- Lands a supply cable on a copper bar inside an outdoor meter box. Two serve the phases and one the neutral.
- Datum: the axis of the M10 fastener, at the bar's front face.
- Bar: 25 mm wide, 5 or 6 mm thick, ending 12.5 mm past the datum. A 23 mm washer clamps the joint. Behind the phases' bars, which are the 5 mm ones, stands a plastic tower, 25 mm wide at the bar and widening by 1° a side towards the back.
- Cable: 6 AWG to 350 kcmil (17.3 mm across), from above or below, parallel to the bar. Its axis must lie 30 mm to the side and 4 mm in front of the datum (at the phases, in line with the conduit). It is stiff, so it is laid in from the front.
- A cap slides in over it: 29 mm long, tongue 22.8 mm wide, neck 18.4, shoulders sloping 0.3 in 1. It carries an M14 screw.
- The neutral's fastener is 41 mm below the phases'; keep 9.5 mm of air between their lugs.
- Loads: 200 A; 23 N m on the screw, pushing with 8.2 kN.
- -30 to 60 °C; 60,000 a year.

With only one fastener, the lug would spin when its cable is tightened. A heel 10 mm deep under the tang therefore lies along the bar's edge with 0.2 mm of play. It takes the torque as 23 / 0.0125 = 1.8 kN at the bar's corner, if friction takes none. At the phases, though, the heel reaches 5 mm past the bar's back, where the tower's draft leaves a straight heel only 0.11 mm: it would meet the plastic first and could chip it. From 4.5 mm below the tang down, the heel is therefore set back by a further 1 mm. That leaves 1.1 mm to the plastic, and only the bar takes the torque.

All of this is one constant section, so the lug is extruded in 6061-T6, sawn, drilled 10.5 mm and tinned for its joint with copper.

- **Seat:** an open U, 19 mm wide, takes the 17.3 mm cable from the front. It is placed so that the phases' cables stay straight.
- **Grooves:** hooked to match the cap, so that the screw draws the walls together. The wall beside them is 5.3 mm: 4,100 / (29 x 5.3) + 4,100 x 3.9 / 136 = 144 MPa, against a yield of about 275.
- **Length:** 29 mm, as the cap. With fasteners 41 mm apart it leaves 12 mm between phase and neutral lugs.
- **Tang:** 6 mm thick, 200 / (18.5 x 6) = 1.8 A/mm² at the hole.

The part in CadQuery (millimetres):

```python
"""Line lug. Lay-in lug for a cable from above or below. Its heel keeps it from turning on its bolt.
The bolt's axis is x = y = 0; z runs forward from the heel's underside, 10 mm behind the bar's front face."""

import cadquery as cq

M10_HOLE = 10.5
BAR_W = 25
LUG_X = 30  # from a lay-in lug's bolt to its cable
LUG_W = 29
TANG_T = 6
TANG_END = 11
CABLE_D = 19
LUG_WALL = 4.5
LUG_H = 36
LUG_CAP_Z = 23
HOOK_X = 11.7
CHEEK_X = 17
PLAY = 0.3
HEEL_X, HEEL_H = BAR_W / 2 + 0.2, 10  # a heel under a lug's tang lies along the edge of its bar
HEEL_LAND, HEEL_RELIEF = 4.5, 1  # below this height of contact the heel is set back, clear of the plastic behind a 5 mm bar


def hook_z(x):
    """Height of the sloping faces by which the cap draws the lug's walls together."""
    return 30.5 + 0.3 * (x - CABLE_D / 2)


inside, outside = CABLE_D / 2, CABLE_D / 2 + LUG_WALL

# One wall of the U, from its outside over the top to the bore: distance from the cable's axis, height from the heel's underside
groove = [(inside, LUG_CAP_Z - PLAY), (HOOK_X, LUG_CAP_Z - PLAY), (HOOK_X, hook_z(HOOK_X)), (inside, hook_z(inside))]
wall = [
    (outside, outside),
    (CHEEK_X, 21),
    (CHEEK_X, 32),
    (outside + 1, LUG_H),
    (inside, LUG_H),
    *reversed(groove),
    (inside, outside),
]
right = [(LUG_X + u, v) for u, v in wall]
left = [(LUG_X - u, v) for u, v in reversed(wall)]

# The top of the tang ends on the sloping foot of the left cheek
tang_top = HEEL_H + TANG_T
tang_x = LUG_X - outside - (CHEEK_X - outside) * (tang_top - outside) / (21 - outside)

lug = (
    cq.Workplane("XZ")
    .moveTo(-TANG_END, HEEL_H)
    .lineTo(HEEL_X, HEEL_H)
    .lineTo(HEEL_X, HEEL_H - HEEL_LAND)
    .lineTo(HEEL_X + HEEL_RELIEF, HEEL_H - HEEL_LAND)
    .lineTo(HEEL_X + HEEL_RELIEF, 0)
    .lineTo(LUG_X, 0)
    .tangentArcPoint(right[0], relative=False)
    .polyline(right[1:], includeCurrent=True)
    .threePointArc((LUG_X, outside - inside), left[0])
    .polyline(left[1:-1], includeCurrent=True)
    .lineTo(tang_x, tang_top)
    .lineTo(-TANG_END, tang_top)
    .close()
    .extrude(LUG_W / 2, both=True)
)

result = lug.cut(cq.Workplane("XY").circle(M10_HOLE / 2).extrude(LUG_H))
```
